Design the guide that closes a nitrogen gas spring and carries its 20 mm rod. Depths count down from the tube's mouth, where the guide ends flush.

- Tube: 37 H8 bore to 23.6 mm deep. A ring groove interrupts it from 3.3 to 8.6 mm, and the guide must slide across without tipping.
- Retaining ring: 2 mm round wire, 35 mm inside, centred 4.5 mm deep. It must not be able to close once loaded.
- Rod stop: a 30 mm collar, 3.5 mm high, meets the guide 21 mm deep with 4.7 kN.
- Bought rings: bush 20 x 23 x 10; rod seal 20 x 26 x 5; O-ring 32 x 2.5 with back-up ring 33 x 37 x 1.4.
- Scraper: foot 26.2 x 1.8 mm, underside 2.8 mm deep; neck 23.2 mm.
- Dirt ring: 31 mm inside, 3.5 mm high, with a round inner bead of 1 mm radius, 0.4 mm proud.
- Gas from below: 350 bar peak.
- Yearly need: 10,000.

Rod and tube must share one axis, so the bush seat and the outside are turned in one chucking from 42CrMo4 bar. The part is then blackened.

The bush is pressed in from the mouth onto a 1.2 mm wall, and the rod seal bears on the wall's other side. At 350 bar the seal loads the unsupported part inside 23 mm with 35 x π/4 x (23² - 20²) = 3.5 kN. Over π x 23 x 1.2 mm that is 41 MPa in shear. The seal snaps over a chamfered 24 mm ledge into its groove.

A 32 mm skirt reaches 2 mm down around the collar. It lengthens the plain land below the O-ring to 5.5 mm, enough to bridge the tube's ring groove, without adding height above the stop.

The shoulder is hollowed to 1 mm radius to cradle the wire. A 34.8 mm land above it stands inside the ring, 0.1 mm clear all round, and keeps it open. The neck has a shallow round groove for the dirt ring's bead.

CAD program (build123d, mm):

```python
"""Guide. z counts up from its underside, 23 mm below the tube's mouth.

TUBE_H, LOCK_Z, ROD_TOP, ROD_Z and GUIDE_Z count up from the tube's underside.
"""

from math import radians, tan
from build123d import *

EDGE = 0.2  # broken edges
TUBE_H = 56
BORE_D = 37
LEAD_ANGLE = 20  # of the lead-in for the bushing
LOCK_WIRE = 2
LOCK_Z = 51.5
LOCK_RAMP = 15
ROD_TOP = 82
ROD_L = 50.5
COLLAR_H = 3.5
GUIDE_TOP_D, GUIDE_MOUTH_D = 31, 23.5
GUIDE_H, GUIDE_PLAY, GUIDE_LEAD = 23, 0.06, 2
LAND_PLAY = 0.2  # inside the lock ring
THROAT_D, HEEL_WALL = 20.5, 1.2  # the wall behind the rod seal takes its gas load and seats the bushing
LEDGE_D, LEDGE_CHAMFER = 24, 0.6  # the rod seal snaps over this ledge into its half-open groove
SKIRT_D = 32  # clear of the collar
MOUTH_H = 1  # above the scraper's groove
SEAL_D, SEAL_GROOVE_H = 26, 5.5
ORING_CORD = 2.5
ORING_GROOVE_D, ORING_GROOVE_H = 33, 4.7  # after ISO 3601-2, one back-up ring
ORING_GROOVE_Z = 7.5  # the land below it spans the lock groove as the guide goes in
BUSH_D, BUSH_H, BUSH_LEAD, END_PLAY = 23, 10, 0.6, 0.3  # ISO 3547 wrapped bush, in an H7 seat
SCRAPER_FOOT = 1.8
DIRT_H = 3.5
BEAD_R, BEAD_H = 1, 0.4  # the dirt ring's snap bead
GUIDE_R = (BORE_D - GUIDE_PLAY) / 2
LAND_R = (BORE_D - LOCK_WIRE - LAND_PLAY) / 2
LEAD, RAMP = tan(radians(LEAD_ANGLE)), tan(radians(LOCK_RAMP))
ROD_Z, GUIDE_Z = ROD_TOP - ROD_L, TUBE_H - GUIDE_H
STOP_Z = ROD_Z + COLLAR_H - GUIDE_Z  # from here on, in the guide
SHOULDER_Z, DIRT_Z = LOCK_Z - GUIDE_Z, GUIDE_H - DIRT_H
SCRAPER_Z = GUIDE_H - MOUTH_H - SCRAPER_FOOT
BUSH_Z = SCRAPER_Z - END_PLAY - BUSH_H
SEAL_TOP = BUSH_Z - HEEL_WALL
GUIDE_GROOVES = [(SEAL_D, SEAL_TOP - SEAL_GROOVE_H, SEAL_GROOVE_H), (SEAL_D, SCRAPER_Z, SCRAPER_FOOT)]  # diameter, lower wall, height

with BuildPart() as guide:
    with BuildSketch(Plane.XZ) as section:
        Polygon((THROAT_D / 2, 0), (GUIDE_R - GUIDE_LEAD * RAMP, 0), (GUIDE_R, GUIDE_LEAD),
                (GUIDE_R, SHOULDER_Z - LOCK_WIRE / 2), (LAND_R, SHOULDER_Z - LOCK_WIRE / 2), (LAND_R, DIRT_Z),
                (GUIDE_TOP_D / 2, DIRT_Z), (GUIDE_TOP_D / 2, GUIDE_H), (THROAT_D / 2, GUIDE_H), align=None)
        fillet(section.vertices().group_by(Axis.Y)[2].sort_by(Axis.X)[0], LOCK_WIRE / 2)  # cradles the lock ring
        with Locations((GUIDE_TOP_D / 2 - BEAD_H + BEAD_R, DIRT_Z + DIRT_H / 2)):
            Circle(BEAD_R, mode=Mode.SUBTRACT)
        with Locations((ORING_GROOVE_D / 2, ORING_GROOVE_Z)):
            Rectangle(ORING_CORD, ORING_GROOVE_H, align=Align.MIN, mode=Mode.SUBTRACT)
        for d, z, height in [(SKIRT_D, 0, STOP_Z), (LEDGE_D, 0, SEAL_TOP), *GUIDE_GROOVES,
                             (BUSH_D, BUSH_Z, GUIDE_H), (GUIDE_MOUTH_D, GUIDE_H - MOUTH_H, MOUTH_H)]:
            with Locations((0, z)):
                Rectangle(d / 2, height, align=Align.MIN, mode=Mode.SUBTRACT)
        Polygon((BUSH_D / 2, SCRAPER_Z - BUSH_LEAD), (BUSH_D / 2 + BUSH_LEAD * LEAD, SCRAPER_Z), (0, SCRAPER_Z),
                align=None, mode=Mode.SUBTRACT)
        chamfer(section.vertices().sort_by_distance((LEDGE_D / 2, STOP_Z))[0], LEDGE_CHAMFER)
        chamfer(section.vertices().group_by(Axis.Y)[-1], EDGE)
    revolve(axis=Axis.Z)

result = guide.part
```
